- Holds a one-shot thermal cutoff against the underside of a heated tray, so that it feels the tray's true temperature.
- Datum: an M3 threaded hole in the tray's flat underside, z away from the tray, mm.
- The cutoff is a sleeved cylinder, 6 in diameter and 36 long, lying along y with its axis at x 9.5. Wires leave both its ends.
- The screw has a 7 mm spring washer under its head.
- The heater's edge is at x −7.2, and the clip must not touch it. The tray ends at x 18.6. Insulation begins at z 10.
- Press with at least 10 N, for years at 130 °C, and up to 184 °C in a fault.
- 1,000 a year.

Steady pressure for years in the heat calls for a spring, not a rigid strap. Stainless 301 strip, 0.3 mm thick and 12 mm wide, is cut by laser and bent three times. Inside radii of 1.2 mm, four thicknesses, keep the hard strip from cracking.

- The hook stands 5.6 mm high inside, over a 6 mm cutoff. Screwing the foot down bends it by 0.4 mm, which gives an estimated 17 N.
- The stress is highest at the washer's edge, 6 mm from the cutoff's axis: 17 × 6 / 0.18 = 570 MPa, well inside what hard-rolled 301 bears.
- The hook is 6.2 mm wide inside. Its far lip comes down to 1.2 mm from the tray, so the cutoff cannot roll out.
- The foot ends 4.5 mm behind the screw, 2.7 mm short of the heater.
- A 3.4 mm hole clears the screw.

The model, in OpenSCAD:

```openscad
// Cutoff clip.

$fn = 96;

GAP = 0.2;                              // the cutoff's play across the hook's width
M3_CLEAR = 3.4;
CUTOFF_D = 6;
HOOK_T = 0.3;
HOOK_W = 12;
HOOK_FOOT = 4.5;
HOOK_REACH = 9.5;
HOOK_LIP = 4.5;
HOOK_PRESS = 0.4;
eps = 0.01;


function normal(heading) = [-sin(heading), cos(heading)];

function heading(a, b) = atan2(b.y - a.y, b.x - a.x);

// One face of the bent sheet, at a distance to the left of its middle line
function face(points, r, distance) =
    let (last = len(points) - 1, steps = ceil($fn / 4))
    [
        points[0] + distance * normal(heading(points[0], points[1])),
        for (i = [1 : last - 1])
            let (
                u = points[i] - points[i - 1],
                v = points[i + 1] - points[i],
                start = atan2(u.y, u.x),
                turn = atan2(cross(u, v), u * v),
                centre = points[i] - r * tan(abs(turn) / 2) * u / norm(u)
                         + sign(turn) * r * normal(start)
            )
            for (k = [0 : steps])
                centre + (distance - sign(turn) * r) * normal(start + turn * k / steps),
        points[last] + distance * normal(heading(points[last - 1], points[last]))
    ];

// Bent sheet, from the corners of its middle line.
module section(points, t, inside = 1) {
    r = (inside + 0.5) * t;
    right = face(points, r, -t / 2);
    left = face(points, r, t / 2);
    polygon(concat(right, [for (i = [len(left) - 1 : -1 : 0]) left[i]]));
}


// Screwed down, it springs the cutoff against the tray with about 17 N
foot = HOOK_T / 2;
side = (CUTOFF_D + GAP + HOOK_T) / 2;
top = CUTOFF_D - HOOK_PRESS + HOOK_T / 2;

module clip() {
    difference() {
        rotate([90, 0, 0])
            linear_extrude(HOOK_W, center = true)
                section([[-HOOK_FOOT, foot], [HOOK_REACH - side, foot], [HOOK_REACH - side, top],
                         [HOOK_REACH + side, top], [HOOK_REACH + side, top - HOOK_LIP]],
                        t = HOOK_T, inside = 4);
        translate([0, 0, -eps])
            cylinder(h = HOOK_T + 2 * eps, r = M3_CLEAR / 2);
    }
}

clip();
```
